In each tail panel of a drone, a servo hangs on a removable cover, and the skin round the opening is only 0.75 mm thick. Something inside must carry the cover and its four 2.2 × 6.5 mm tapping screws. From the cover's centre, the screws stand on a pattern of 62 mm along the span by 63 mm fore and aft. The cover is 71 × 72 mm and 1 mm thick, and the skin's opening 72 × 73 mm. Foam webs ahead and behind stand 85 mm apart, and the height between the skins falls from 20 mm at the front to 11 mm at the rear. At its peak the servo pulls its pushrod with 123 N. The cover comes off for service in the field. 400 a year.

Screws that are taken out in the field need more thread than a thin skin can give. So the part is a flat ring with a boss behind each screw, printed in PETG on its bonding face. At 400 a year a mould isn't worth its cost.

The ring is 82 mm square and 1.6 mm thick, which fits between the webs. It overlaps the skin by 5 mm along the span and 4.5 mm fore and aft, and that is the bond that carries the servo's pull. Inside, an opening of 66 × 67 mm leaves a 2.5 mm ledge under the cover's edge and lets the servo through.

The four bosses are 7 mm across and 6 mm high, so each screw has 5.5 mm of plastic once it has passed the cover. They stay well inside the 11 mm at the rear. Their holes are 1.9 mm, for the screws to form their own thread.

The part in CadQuery (millimetres):

```python
"""Tail cover frame."""

import cadquery as cq

TAIL_COVER_PITCH = (62, 63)

span = (-41, 41)
depth = 82

opening = (
    cq.Workplane("XY")
    .rect(TAIL_COVER_PITCH[0] + 4, TAIL_COVER_PITCH[1] + 4)
    .extrude(1.6)
    .edges("|Z")
    .fillet(2)
)

posts = cq.Workplane("XY").rarray(*TAIL_COVER_PITCH, 2, 2).circle(3.5).extrude(6)

frame = (
    cq.Workplane("XY")
    .center(sum(span) / 2, 0)
    .rect(span[1] - span[0], depth)
    .extrude(1.6)
    .edges("|Z")
    .fillet(3)
    .cut(opening)
    .union(posts)
    .faces(">Z")
    .workplane(origin=(0, 0, 6))
    .rarray(*TAIL_COVER_PITCH, 2, 2)
    .hole(2 * 0.95)
)

result = frame
```
